In the hand latch of a folding drone arm, a cam of anodised aluminium, 6.5 mm in radius and 16 mm wide, presses on a small sprung slider, which this task covers. The slider is guided by a reamed 5 mm hole through a lug 5 mm thick; measured along the hole from the lug's near face, the shut cam's crown is 5.6 mm away, and between them sit four disc springs, 12.5 x 6.2 mm, 3.4 mm high as fitted and pressing with 460 N. It must move 0.35 mm toward the lug and 0.4 mm away, then stop; a flat rib runs 9.7 mm below the hole's axis, side plates stand 16.4 mm apart, 6.5 mm is free behind the lug, and 3,000 are needed a year, running without grease outdoors.

The cam rubs dry under 460 N, so the slider is phosphor bronze. On a flat face the contact pressure would be about 290 MPa. A hollow of 10 mm radius across the 12.5 mm head lowers it to about 170 MPa. Under the hollow 2.2 mm of metal remains, which with the springs fills the 5.6 mm.

The head reaches 9.4 mm down, 0.3 mm above the rib, so it can't turn and the hollow stays in line with the cam.

Behind the head, a 6 mm step 3.05 mm long centres the springs. Its end meets the lug after 0.35 mm of travel, which is the inner stop. A 4.96 mm stem runs through the reamed hole to a groove for a retaining clip, placed to stop the slider after 0.4 mm the other way. The stem ends 2.6 mm behind the lug.

Stem and steps are turned from bar, then the head and its hollow are milled.

The part in FreeCAD (millimetres):

```python
"""Latch shoe. The origin lies on the hole's axis at the back of the head, 3.4 from the lug's near face; z points to the lug, and the rib lies toward -y."""

import math
import FreeCAD as App
import Part
from FreeCAD import Vector


def sin(degrees):
    return math.sin(math.radians(degrees))


def cos(degrees):
    return math.cos(math.radians(degrees))


def polar(r, degrees, z=0):
    return (r * cos(degrees), r * sin(degrees), z)


PX = Vector(1, 0, 0)
LEAD = 0.5  # lead-in chamfer
DISC_D = 12.5
DISC_BORE = 6.2
DISC_T = 0.7
DISC_CONE = 0.3
RIB_Z = 23
LATCH_Z = 32
LINK_X = 12
LINK_SPAN = 31
CAM_R = 6.5
CAM_THROW = 2
CAM_PAST = 20
CAM_X, CAM_Z = polar(CAM_THROW, CAM_PAST)[:2]
CATCH_T = 5
LATCH_DISCS, LATCH_CONE = 4, DISC_CONE / 2
LATCH_STACK = LATCH_DISCS * (DISC_T + LATCH_CONE)
SHOE_X, SHOE_Z, SHOE_TRAVEL = -CATCH_T - LATCH_STACK, LATCH_Z + CAM_Z, (-0.4, 0.35)
SHOE_T = SHOE_X - (LINK_X - LINK_SPAN + CAM_X + CAM_R)
SHOE_W, SHOE_R, SHOE_LIP, SHOE_STEM, SHOE_TOE = 12.5, 10, 1.2, 5, SHOE_Z - RIB_Z - 0.3  # the toe clocks it on the rib
SHOE_CLIP_AT = LATCH_STACK + CATCH_T - SHOE_TRAVEL[0]  # groove for a DIN 6799 clip of size 4


def turn(profile):
    points = [Vector(x, 0, z) for x, z in profile]
    face = Part.Face(Part.makePolygon(points + points[:1]))
    return face.revolve(Vector(0, 0, 0), Vector(0, 0, 1), 360)


def shoe_stem():
    """The stem's profile from the head's back: a guide for the springs, whose end is the stop, a running fit, and the clip's groove."""
    guide, r, end = LATCH_STACK - SHOE_TRAVEL[1], SHOE_STEM / 2 - 0.02, math.ceil(SHOE_CLIP_AT + 2)
    return [(DISC_BORE / 2 - 0.1, 0), (DISC_BORE / 2 - 0.1, guide), (r, guide), (r, SHOE_CLIP_AT), (2, SHOE_CLIP_AT), (2, SHOE_CLIP_AT + 0.75),
            (r, SHOE_CLIP_AT + 0.75), (r, end - LEAD), (r - LEAD, end), (0, end)]


head_t = SHOE_T + SHOE_LIP
shoe = Part.makeBox(SHOE_W, SHOE_TOE + DISC_D / 2, head_t, Vector(-SHOE_W / 2, -SHOE_TOE, -head_t))
shoe = shoe.makeFillet(1, [e for e in shoe.Edges if e.BoundBox.ZLength > head_t / 2])
shoe = shoe.cut(Part.makeCylinder(SHOE_R, 2 * SHOE_W, Vector(-SHOE_W, 0, -SHOE_T - SHOE_R), PX))
shoe = shoe.fuse(turn([(0, 0), *shoe_stem()])).removeSplitter()

result = shoe
Part.show(result)
```
